Two a year, one for each side of a robot's telescopic lift: the last moving member, which carries the tray.

Datum: s from the foot of the rail next to it.
- It slides 365 mm along that rail, 3 mm away. Plastic guides with a T-head, 5.4 wide on a 2.9 neck and 3.3 deep, run in a groove along its side. Its own guide covers s 10 to 69 on the same side, with M3 screws at s 46 and 62.
- On the other side it carries a bracket, M3 at s 54, 120 and 180, and the tray's side plate, M3 at s 280, 350, 437 and 474.
- On top: a pulley mount, M3 at s 26 and 38, and a spring post, M3 at s 486.

Fully out, it bears 11 N across, centred 300 mm beyond its guide. Keep within s 5 to 495 and 16 mm square. Low weight matters.

It needs a straight groove for the guides and threads on three sides. A 15 mm slotted extrusion in 6063-T6 has the grooves already. Its slots are 3.2 mm wide, open to 5.8 mm behind the lips and are 4 mm deep, which suits the T-heads.

It is sawn to 483 mm, from s 10, flush with its guide, to s 493. The load bends it with 11 N x 300 mm = 3.3 N m. The section modulus is about 400 mm³, so the stress is 8 MPa, far below yield.

All holes are drilled in a jig and tapped M3 through the 7 mm core, so no loose nuts can creep along the slots. They lie on the centre lines, three from above and nine from the side. As each goes right through, the same rail serves left and right.

The model, in build123d:

```python
"""Last rail."""

from build123d import *

rail = 15
rail_l = 493
slot_w, slot_lip, slot_room, slot_depth, rail_bore = 3.2, 1.3, 5.8, 4, 2.5
slider_home = 10
slider_screws = (36, 52)
foot_slider_s = [slider_home + x for x in slider_screws]
plate_screws = (280, 350, 437, 474)
bracket_screws = (54, 120, 180)
foot_sheave_s = 26
block_pitch = 12
post_s = 486
X, Y, Z = Vector(1, 0, 0), Vector(0, 1, 0), Vector(0, 0, 1)
BASE = (Align.CENTER, Align.CENTER, Align.MIN)
CUT = Mode.SUBTRACT


def seat(origin, z, x=None):
    """The place with this origin, z axis and x axis."""
    return Location(Plane(origin=origin, x_dir=x, z_dir=z))


def outline(corners, plane=Plane.XY):
    """A polygon; a third number rounds that corner."""
    with BuildSketch(plane) as sketch:
        Polygon(*[c[:2] for c in corners], align=None)
        for x, y, r in (c for c in corners if len(c) == 3):
            fillet(sketch.vertices().sort_by_distance((x, y, 0))[0], r)
    return sketch.sketch


def rail_corners():
    """The 15 mm extrusion with four slots for M3."""
    face, lip, core, fillet_c = rail / 2, rail / 2 - slot_lip, rail / 2 - slot_depth, 0.6
    flank = [(face, slot_w / 2), (lip, slot_w / 2), (lip, slot_room / 2), (core + fillet_c, slot_room / 2), (core, slot_room / 2 - fillet_c)]
    side = [(face, 0.5 - face), *[(x, -y) for x, y in flank], *flank[::-1], (face, face - 0.5)]
    return [(x * c - y * s, x * s + y * c) for c, s in ((1, 0), (0, 1), (-1, 0), (0, -1)) for x, y in side]


last_rail_holes = ((foot_sheave_s, foot_sheave_s + block_pitch, post_s), (*foot_slider_s, *bracket_screws, *plate_screws))
end_thread = 17
length = rail_l
holes = last_rail_holes
start = slider_home
tapped_ends = False

with BuildPart() as bar:
    extrude(outline(rail_corners(), Plane.XY.offset(start)), amount=length - start)
    Cylinder(rail_bore / 2, length, align=BASE, mode=CUT)
    for way, places_along in zip((X, Y), holes):
        with Locations([seat((0, 0, z), way) for z in places_along]):
            Cylinder(1.5, rail, mode=CUT)
    if tapped_ends:
        with Locations(seat((0, 0, 0), -Z), seat((0, 0, length), Z)):
            Hole(1.5, end_thread)

result = bar.part
```
